Two service hatches in the nose of a patrol robot have to keep rain out to IP44, and each needs a seal; that makes 120 a year.

The nose is sheet with a level knee across it. Below the knee it is upright, above it leans back by 21.6°. Datum: the hatch's middle on the knee; distances run along the sheet. The opening is 120 mm wide and reaches from 92 mm below the knee to 84 mm above. The cover has the same bend, is 176 mm wide and reaches from 110 mm below to 104 mm above.

Six round spacers, 7.1 mm in diameter, hold the cover 2 mm off the nose. They stand 74 mm to each side, at 101 and 16 mm below the knee and 94 mm above. The cover comes off for service and goes back on the same seal.

The spacers fix the gap at 2 mm, so the seal only has to be soft, closed-cell and a little thicker; open cells would let water through at so light a squeeze. Self-adhesive closed-cell EPDM foam of 3 mm is squeezed by a third, and the screws can't crush it further. The adhesive keeps it on the nose when the cover comes off.

It is one closed frame, laser cut flat and laid over the knee, so no joint lies where water runs down. No cutting tool has to be paid for at this volume.

Its edges match the opening and the cover. That makes it 28 mm wide at the sides, 18 mm at the bottom and 20 mm at the top. Six 7.5 mm holes clear the spacers by 0.2 mm all round. Beside them, about 10 mm of foam is left toward the opening and as much toward the cover's side edge.

The part in FreeCAD (millimetres):

```python
"""Hatch gasket, unsqueezed, as it lies on the nose.

x = 0 is the hatch's middle, +y is forward and +z is up; the knee lies at y = 752, z = 530.
"""

import math
import FreeCAD as App
import Part
from FreeCAD import Vector

RIGHT = Vector(1, 0, 0)
FORE = Vector(0, 1, 0)
SIDES = (1, -1)  # right, left
STANDOFF_HOLE = {3: 4.2, 5: 7.1}
PANEL_PLAY = 0.4
DECK_Z = 416
ALU_T = 2
HOUSE_TOP = 741
NOSE_LINE = [(752, DECK_Z), (752, 530), (710, 636), (710, HOUSE_TOP)]
NOSE_Y, NOSE_KNEE = NOSE_LINE[1]
NOSE_LEAN = math.atan2(NOSE_Y - NOSE_LINE[2][0], NOSE_LINE[2][1] - NOSE_KNEE)
HATCH = (60, 438, 84)
NOSE_COVER = (88, 420, 104)
HATCH_FOAM, HATCH_GAP, HATCH_SCREW_X, HATCH_SCREW_ZS, HATCH_SCREW_REACH = 3, 2, 74, (429, 514), 94  # standoffs stop the covers at this gap

# On the slope, y points out of the nose and z up along it.
NOSE_SLOPE = App.Placement(Vector(0, NOSE_Y, NOSE_KNEE), App.Rotation(RIGHT, math.degrees(NOSE_LEAN)))
SLOPE_OUT = NOSE_SLOPE.Rotation.multVec(FORE)
HATCH_SCREWS = [(Vector(s * HATCH_SCREW_X, NOSE_Y, z), FORE) for z in HATCH_SCREW_ZS for s in SIDES] + [
    (NOSE_SLOPE.multVec(Vector(s * HATCH_SCREW_X, 0, HATCH_SCREW_REACH)), SLOPE_OUT) for s in SIDES
]


def nose_band(size, out, t, r):
    """A sheet over the nose's two lower faces, with its outer face so far out from them and the inside bend radius r."""
    half, low, reach = size
    depth = out - r - t
    centre = Vector(-half, NOSE_Y + depth, NOSE_KNEE + depth * math.tan(NOSE_LEAN / 2))

    def bend(radius):
        return [centre + Vector(0, radius * math.cos(a), radius * math.sin(a)) for a in (0, NOSE_LEAN / 2, NOSE_LEAN)]

    outer, inner = bend(r + t), bend(r)
    low_outer = Vector(-half, NOSE_Y + out, low)
    low_inner = Vector(-half, NOSE_Y + out - t, low)
    top_outer = NOSE_SLOPE.multVec(Vector(-half, out, reach))
    top_inner = NOSE_SLOPE.multVec(Vector(-half, out - t, reach))
    section = Part.Wire([
        Part.LineSegment(low_outer, outer[0]).toShape(),
        Part.Arc(*outer).toShape(),
        Part.LineSegment(outer[2], top_outer).toShape(),
        Part.LineSegment(top_outer, top_inner).toShape(),
        Part.LineSegment(top_inner, inner[2]).toShape(),
        Part.Arc(*reversed(inner)).toShape(),
        Part.LineSegment(inner[0], low_inner).toShape(),
        Part.LineSegment(low_inner, low_outer).toShape(),
    ])
    return Part.Face(section).extrude(Vector(2 * half, 0, 0))


def hatch_holes(d):
    length = 2 * (HATCH_GAP + ALU_T)
    return [Part.makeCylinder(d / 2, length, point - way * (length / 2), way) for point, way in HATCH_SCREWS]


gasket = nose_band(NOSE_COVER, HATCH_FOAM, HATCH_FOAM, 2 * ALU_T)
gasket = gasket.cut(nose_band(HATCH, HATCH_FOAM + 1, HATCH_FOAM + 2, 2 * ALU_T - 1))
for hole in hatch_holes(STANDOFF_HOLE[5] + PANEL_PLAY):
    gasket = gasket.cut(hole)

result = gasket.removeSplitter()
Part.show(result)
```
